Adjustable end stop that also houses a sensing pin. Distances run outward from the striking face.

- Struck by: a hardened steel face 6 mm wide, 515 N a blow
- Held in: M8 × 1 thread in a 7 mm plate, with a 4 mm lock nut outside. The plate's outer face is 9.8 or 15.4 mm away at the longest setting; the two ends together must screw in by at least 9.5 mm more
- Pin inside: 2.9 mm across, with a 4.4 mm collar resting at 20 mm
- Spring on the collar: 4.4 mm outside, 12.1 mm long
- Guide bush behind the spring: 5.52 mm outside, 3 mm long, pressed in
- Sensor holder: 8 mm bore, 9 mm long, clamped on the outer end; the sensor's face must lie at 39.3 mm
- Turned with a 10 mm spanner
- 2,000 a year

The tip is struck every cycle, so I use 16MnCr5 turned from hexagon bar, harden and grind the tip, and nickel-plate the screw. The tip is 6.5 mm across, below the thread's root, so mushrooming cannot jam it. The blow gives about 515/20 = 26 MPa on its face.

The shank is 25 mm long with thread to 23 mm. With plate and nut on it, the two ends can screw in by 9.2 and 3.6 mm, 12.8 mm together. A round relief 6.7 mm across ends the thread and leaves 1 mm of wall over the spring.

Behind the 5 mm hexagon, a small collar seats the holder at 30.3 mm, which puts the sensor at 39.3 mm. The 7.95 mm spigot for its clamp is 6 mm long and ends 3 mm short of the sensor, so the screw itself does not trigger it.

The bore steps from 3.1 to 4.7 to 5.5 mm, all opening outward, so pin, spring and bush go in from one end.

The model, in CadQuery:

```python
"""Stop screw. Its tip is at z = 0."""

from math import cos, radians, tan
import cadquery as cq

EDGE, LEAD_SLOPE = 0.3, tan(radians(30))
STOP_D = 8
STOP_TIP_D, STOP_TIP_L = 6.5, 1.5
STOP_SHANK, STOP_RUNOUT = 25, 2
STOP_NECK_D, STOP_NECK_Z = 6.7, 23.9  # a round thread relief next to the hexagon
HEX_AF = 10
HEX_L = 5
STOP_COLLAR_D, STOP_COLLAR_T = 9, 0.3
STOP_SPIGOT_D, STOP_SPIGOT_L = 7.95, 6  # ends 3 from the sensor, beyond its release distance
HOLDER_SEAT = STOP_SHANK + HEX_L + STOP_COLLAR_T
STOP_L = HOLDER_SEAT + STOP_SPIGOT_L
PIN_BORE, SPRING_BORE, PIN_SEAT = 3.1, 4.7, 20
BUSH_D = 5.5
BUSH_L = 3
BUSH_Z = STOP_L - BUSH_L


def turned(points):
    """A round piece, from the (radius, z) corners of its half section."""
    return cq.Workplane("XZ").polyline(points).close().revolve(360, (0, 0, 0), (0, 1, 0))


def hexagon(af, z, length):
    """A hexagon with its corners chamfered at 30 degrees on both faces."""
    land, rim, top = af / 2 - 0.1, 0.6 * af, z + length
    drop = (rim - land) * LEAD_SLOPE
    blank = cq.Workplane("XY").workplane(offset=z).polygon(6, af / cos(radians(30))).extrude(length)
    return blank.intersect(
        turned([(0, z), (land, z), (rim, z + drop), (rim, top - drop), (land, top), (0, top)])
    )


r, tip, spigot, collar = STOP_D / 2, STOP_TIP_D / 2, STOP_SPIGOT_D / 2, STOP_COLLAR_D / 2
body = turned([(0, 0), (tip - EDGE, 0), (tip, EDGE), (tip, STOP_TIP_L), (r, STOP_TIP_L + r - tip), (r, STOP_SHANK + HEX_L),
               (collar, STOP_SHANK + HEX_L), (collar, HOLDER_SEAT), (spigot, HOLDER_SEAT), (spigot, STOP_L - EDGE),
               (spigot - EDGE, STOP_L), (0, STOP_L)])
neck = (
    cq.Workplane("XZ")
    .moveTo((STOP_NECK_D + STOP_RUNOUT) / 2, STOP_NECK_Z)
    .circle(STOP_RUNOUT / 2)
    .revolve(360, (0, 0, 0), (0, 1, 0))
)
# Bores for the pin, its spring and the bush
bores = turned([(0, 0), (PIN_BORE / 2, 0), (PIN_BORE / 2, PIN_SEAT), (SPRING_BORE / 2, PIN_SEAT), (SPRING_BORE / 2, BUSH_Z),
                (BUSH_D / 2, BUSH_Z), (BUSH_D / 2, STOP_L), (0, STOP_L)])

result = body.union(hexagon(HEX_AF, STOP_SHANK, HEX_L)).cut(neck).cut(bores)
```
